This bracket carries a servo motor's front bearing and bolts the whole motor to its machine. Measure from the mounting face, rearward positive.

- Machine: register 110 mm, 3 deep; four M8 on a 135 circle, at 45°; flange 120 square.
- Motor frame: front face at 15, bore 101. Four M5 × 20 screws with 1.2 mm washers enter it at (30.5, 53) and every 90°, seen from the rear. Their heads must stay below the mounting face.
- Bearing 6204, 47 mm outside: outer ring from 7.15 to 21.15. A loose plate behind it is drawn forward by four M4 × 16 on a 72 circle at 45°, driven from the front.
- Shaft seal 40 × 7, front flush at -3.

The bearing brings 780 N radially, the frame 9.54 N m. Coolant splashes the front, and IP65 applies. We need 5,000 a year.

The pockets and notches would waste most of a billet, so this is an A380 die casting. Only the seats, faces and holes are machined, and paint covers the rest.

Bearing seat, seal seat, pilot and frame spigot share one axis and are turned. The bearing's seat ends at 21, so the ring stands 0.15 mm proud and the plate always nips it. The spigot is 6 mm long and has an O-ring groove.

Each M5 head lies in an open notch whose floor is at 7.5. The head ends 1.3 mm below the mounting face, and 11.3 mm of screw enters the frame.

Inside the pilot, eight ribs, 3.5 mm thick at mid-height, tie the bearing hub to the rim over a 5.1 mm web. The M4 screws sit in every second pocket, on flat bare seats that take sealing washers, with a boss behind each. Without those seals, coolant could follow the screws inside.

The part in CadQuery (millimetres):

```python
"""Front bracket."""

from math import asin, cos, degrees, radians, sin, sqrt, tan
import cadquery as cq

STOCK = 0.6  # on faces that are machined
DRAFT, POCKET_DRAFT, PIN_DRAFT, ROOT_R = 1.2, 3, 2, 0.8
SPIGOT_L, SPIGOT_PLAY, LEAD_IN = 6, 0.04, 0.5
SPOT_FACE = 0.3  # depth of a seat that is cut flat and left bare
SEAL_GROOVE_W = 2
SEAL_GROOVE_DEPTH = 1.15
SEAL_GROOVE_AT = 2.5
FLANGE, FLANGE_T, FLANGE_CORNER_D = 120, 15, 158
MOUNT_PCD, MOUNT_D = 135, 9
PILOT_D, PILOT_H = 110, 3
NOTCH_FROM, NOTCH_TO, NOTCH_DEPTH, NOTCH_DRAFT, NOTCH_EDGE_R = 25, 39.5, 7.5, 9, 1.5
FRONT_WEB_AT, FRONT_HUB_D, FRONT_POCKET_D, FRONT_RIBS, FRONT_RIB_T = 10.5, 56, 103, 8, 3.5
CORNER_POCKET_WALL, CORNER_POCKET_DEPTH, MOUNT_BOSS_D = 2.5, 9, 15
SEAL_D, SEAL_W, SEAL_BACK_D = 40, 7, 36
FRONT_BEARING = (20, 47, 14, 28.6)  # 6204: bore, outside, width, inner ring
FRONT_HUB_END, CLAMP_NIP = FLANGE_T + SPIGOT_L, 0.15  # the bearing stands proud by more than its width may fall short
CLAMP_AT = FRONT_HUB_END + CLAMP_NIP
FRONT_BEARING_AT = CLAMP_AT - FRONT_BEARING[2]
CLAMP_PCD = 72
CLAMP_BOSS_D = 9
CLAMP_SEAT_D, CLAMP_SEAT_AT = 9, FRONT_WEB_AT + SPOT_FACE  # for the clamp screws' seals, in four of the pockets
CHANNEL = 36
BOLT = (30.5, 53)  # x and y of the first M5 screw into the frame; the others follow every 90 degrees
FRONT_REGISTER_D = 101
CLEAR = {3: 3.4, 4: 4.5, 5: 5.5, 6: 6.6}


def polar(r, angle):
    return r * cos(radians(angle)), r * sin(radians(angle))


def circle_of(d, count, first=45):
    return [polar(d / 2, first + 360 * k / count) for k in range(count)]


def slope(height, angle):
    return height * tan(radians(angle))


BOLTS = [(BOLT[0], BOLT[1]), (-BOLT[1], BOLT[0]), (-BOLT[0], -BOLT[1]), (BOLT[1], -BOLT[0])]
MOUNT_HOLES = circle_of(MOUNT_PCD, 4)
CLAMP_SCREWS = circle_of(CLAMP_PCD, 4)


def turned(points):
    """A solid turned about the z axis, from (radius, z) points."""
    return cq.Workplane("XZ").polyline(points).close().revolve(360, (0, 0, 0), (0, 1, 0))


def cut_around(part, tool, count):
    """The part with the tool cut from it at equal steps around the z axis."""
    for k in range(count):
        part = part.cut(tool.rotate((0, 0, 0), (0, 0, 1), 360 * k / count))
    return part


def sector_pocket(inner_d, outer_d, first, last, rib_t, corner_r):
    """The room between two radial ribs."""
    inner, outer, middle = inner_d / 2, outer_d / 2, (first + last) / 2
    at_inner, at_outer = [degrees(asin(rib_t / 2 / r)) for r in (inner, outer)]
    outline = (
        cq.Workplane("XY")
        .moveTo(*polar(outer, first + at_outer))
        .threePointArc(polar(outer, middle), polar(outer, last - at_outer))
        .lineTo(*polar(inner, last - at_inner))
        .threePointArc(polar(inner, middle), polar(inner, first + at_inner))
        .close()
    )
    return cq.Sketch().face(outline.val()).vertices().fillet(corner_r).reset()


def spigot_profile(register_d, z, way):
    """A turned spigot from its root on the face z to its tip: O-ring groove and lead-in."""
    r, floor = (register_d - SPIGOT_PLAY) / 2, register_d / 2 - SEAL_GROOVE_DEPTH
    far = SEAL_GROOVE_AT + SEAL_GROOVE_W
    steps = [(r, 0), (r, SEAL_GROOVE_AT), (floor, SEAL_GROOVE_AT), (floor, far), (r, far), (r, SPIGOT_L - LEAD_IN), (r - LEAD_IN, SPIGOT_L)]
    return [(radius, z + way * height) for radius, height in steps]


def corner_pockets(pilot):
    """Pockets in the mounting face, beside one hole and one notch."""
    # The outlines are drawn small by the corner radius, then grown by it
    corner_r = 2 * ROOT_R
    margin = slope(NOTCH_DEPTH, NOTCH_DRAFT) + CORNER_POCKET_WALL
    reach = FLANGE / 2 - CORNER_POCKET_WALL - corner_r
    left, right = NOTCH_TO + margin + corner_r, NOTCH_FROM - margin - corner_r
    inner, boss = pilot + ROOT_R + corner_r, MOUNT_BOSS_D / 2 + corner_r
    x, y = MOUNT_HOLES[0]
    return (
        cq.Workplane("XY", origin=(0, 0, -STOCK))
        .moveTo(reach, sqrt(inner**2 - reach**2))
        .lineTo(reach, y - sqrt(boss**2 - (reach - x) ** 2))
        .threePointArc((x, y - boss), (left, y - sqrt(boss**2 - (left - x) ** 2)))
        .lineTo(left, sqrt(inner**2 - left**2))
        .threePointArc(polar(inner, 30), (reach, sqrt(inner**2 - reach**2)))
        .close()
        .moveTo(sqrt(inner**2 - reach**2), reach)
        .threePointArc(polar(inner, 72), (right, sqrt(inner**2 - right**2)))
        .lineTo(right, reach)
        .close()
        .offset2D(corner_r)
        .extrude(CORNER_POCKET_DEPTH + STOCK, taper=POCKET_DRAFT)
        .faces(">Z")
        .edges()
        .fillet(ROOT_R)
    )


def front_bracket_casting():
    parting, nose, top = FLANGE_T + STOCK, -PILOT_H - STOCK, FRONT_HUB_END + STOCK
    plate = cq.Sketch().rect(FLANGE, FLANGE).circle(FLANGE_CORNER_D / 2, mode="i").vertices().fillet(2).reset()
    casting = cq.Workplane("YX", origin=(0, 0, parting)).placeSketch(plate).extrude(FLANGE_T + 2 * STOCK, taper=DRAFT)

    # Notches for the heads of the bracket screws
    grown = 2 * slope(NOTCH_DEPTH - nose, NOTCH_DRAFT)
    notch = (
        cq.Workplane("XY", origin=(0, 0, nose))
        .moveTo((NOTCH_FROM + NOTCH_TO) / 2, CHANNEL + FLANGE / 4)
        .rect(NOTCH_TO - NOTCH_FROM + grown, FLANGE / 2 + grown)
        .extrude(NOTCH_DEPTH - nose, taper=NOTCH_DRAFT)
    )
    casting = cut_around(casting, notch, 4)
    casting = (
        casting.edges()
        .filter(lambda e: abs(e.Center().z - (NOTCH_DEPTH - STOCK) / 2) < 0.1 and e.Center().Length > FLANGE / 2)
        .fillet(NOTCH_EDGE_R)
    )
    pilot = PILOT_D / 2 + STOCK
    casting = casting.union(turned([(0, nose), (pilot, nose), (pilot + slope(FLANGE_T - nose, PIN_DRAFT), FLANGE_T), (0, FLANGE_T)]))

    # Pockets between the ribs, inside the pilot
    pitch = 360 / FRONT_RIBS
    grown = 2 * slope(FRONT_WEB_AT - nose, POCKET_DRAFT)
    mouth = sector_pocket(FRONT_HUB_D - grown, FRONT_POCKET_D + grown, -pitch / 2, pitch / 2, FRONT_RIB_T - grown / 2, 3)
    pocket = (
        cq.Workplane("XY", origin=(0, 0, nose))
        .placeSketch(mouth)
        .extrude(FRONT_WEB_AT - nose, taper=POCKET_DRAFT)
        .faces(">Z")
        .edges()
        .fillet(ROOT_R)
    )
    casting = cut_around(casting, pocket, FRONT_RIBS)

    # Pockets in the mounting face, beside each hole and each notch
    casting = cut_around(casting, corner_pockets(pilot), 4)

    # Spigot, bearing hub, and a boss behind every second pocket for the clamp plate
    spigot, lean = FRONT_REGISTER_D / 2 + STOCK, slope(SPIGOT_L, POCKET_DRAFT)
    casting = casting.union(turned([(spigot - 5 - lean, parting), (spigot + lean, parting), (spigot, top), (spigot - 5, top)]))
    for points, d in (([(0, 0)], FRONT_HUB_D), (CLAMP_SCREWS, CLAMP_BOSS_D)):
        casting = casting.union(
            cq.Workplane("XY", origin=(0, 0, parting))
            .pushPoints(points)
            .circle(d / 2 + lean)
            .extrude(top - parting, taper=POCKET_DRAFT)
        )
    return (
        casting.edges("%CIRCLE")
        .filter(lambda e: abs(e.Center().z - parting) < 0.001 and CLAMP_BOSS_D / 2 < e.radius() < pilot)
        .fillet(ROOT_R)
    )


far, seal, seat = FLANGE, SEAL_D / 2, FRONT_BEARING[1] / 2
pilot, floor = PILOT_D / 2, SEAL_W - PILOT_H
machined = turned([
    (far, 0), (pilot, 0), (pilot, LEAD_IN - PILOT_H), (pilot - LEAD_IN, -PILOT_H), (seal + LEAD_IN, -PILOT_H), (seal, LEAD_IN - PILOT_H),
    (seal, floor), (SEAL_BACK_D / 2, floor), (SEAL_BACK_D / 2, FRONT_BEARING_AT), (seat, FRONT_BEARING_AT), (seat, FRONT_HUB_END - LEAD_IN),
    (seat + LEAD_IN, FRONT_HUB_END), *spigot_profile(FRONT_REGISTER_D, FLANGE_T, 1)[::-1], (far, FLANGE_T)])
clamp_seats = cq.Workplane("XY").pushPoints(CLAMP_SCREWS).circle(CLAMP_SEAT_D / 2).extrude(CLAMP_SEAT_AT)

bracket = (
    front_bracket_casting()
    .intersect(machined)
    .copyWorkplane(cq.Workplane("XY", origin=(0, 0, FRONT_HUB_END)))
    .pushPoints(BOLTS)
    .hole(CLEAR[5])
    .pushPoints(CLAMP_SCREWS)
    .hole(CLEAR[4])
    .cut(clamp_seats)
    .copyWorkplane(cq.Workplane("XY", origin=(0, 0, FLANGE_T)))
    .pushPoints(MOUNT_HOLES)
    .cskHole(MOUNT_D, MOUNT_D + 2 * LEAD_IN, 90)
)

result = bracket
```
